A toy robot of about 0.34 kg runs on two driven wheels over wood, tile and short carpet, and needs a tyre for each, 300,000 a year. Taking the wheel's centre as datum, the rim is 41 mm across and 4.6 mm wide, with twelve ribs across it that are 1.2 mm wide and 0.6 mm high; the floor lies 23 mm below, and the wheel arch is 9.4 mm wide. The drive gives 20 mN·m in play and 60 mN·m at its peak, in both directions, and the tyre must neither creep round the rim nor come off sideways when the robot spins on the spot.

Grip comes first, so this is natural rubber, 46 mm across to suit the axle's height. At 7 mm wide it leaves 1.2 mm to each side of the arch.

Friction alone might let it creep, so twelve pockets inside take the rim's ribs. At the peak they share 60 / 20.5 = 2.9 N. The seat is 40.9 mm across, slightly stretched on the rim. A lip on each side, 1.2 mm thick and 0.7 mm deep, hugs the rim's flanks and keeps the tyre from walking off.

The tread has 48 cross grooves, 1.1 mm wide and 0.6 mm deep, about 3 mm apart. They fall beside the pockets, not over them, so about 1.9 mm of rubber remains under a groove and over a pocket.

The lips undercut the mould's core, but they need to stretch only some 7% to strip off it, over the ribs that form the pockets.

The model, in FreeCAD:

```python
"""Tyre. Cross-ribbed, with two lips that hug the wheel's rim."""

import FreeCAD as App
import Part
from FreeCAD import Vector

TYRE_D = 46
TYRE_W = 7
TREADS = 48
WHEEL_D = 41
WHEEL_W = 4.6
TYRE_KEYS, TYRE_KEY_H, TYRE_KEY_W = 12, 0.6, 1.2


def turned(points):
    """Revolves a half section of (radius, height) points about Z."""
    section = [Vector(x, 0, z) for x, z in points]
    face = Part.Face(Part.makePolygon(section + section[:1]))
    return face.revolve(Vector(0, 0, 0), Vector(0, 0, 1), 360)


def ring_of_bars(radius, count, depth, width, half_length):
    """Bars along Z, centred on a circle, the first half a step from the X axis."""
    bar = Part.makeBox(depth, width, 2 * half_length, Vector(radius - depth / 2, -width / 2, -half_length))
    return [bar.rotated(Vector(0, 0, 0), Vector(0, 0, 1), (i + 0.5) * 360 / count) for i in range(count)]


def tyre_keys(half_length):
    """Ribs across the rim that carry the drive into the tyre."""
    return ring_of_bars(WHEEL_D / 2, TYRE_KEYS, 2 * TYRE_KEY_H, TYRE_KEY_W, half_length)


r, seat, w, rim = TYRE_D / 2, WHEEL_D / 2 - 0.05, TYRE_W / 2, WHEEL_W / 2
tyre = turned([(seat - 0.7, -w), (r - 0.8, -w), (r, -w + 1), (r, w - 1), (r - 0.8, w), (seat - 0.7, w), (seat - 0.7, rim), (seat, rim), (seat, -rim), (seat - 0.7, -rim)])
grooves = ring_of_bars(r, TREADS, 1.2, 1.1, w)
tyre = tyre.cut(grooves)
tyre = tyre.cut(tyre_keys(rim))

result = tyre.removeSplitter()
Part.show(result)
```
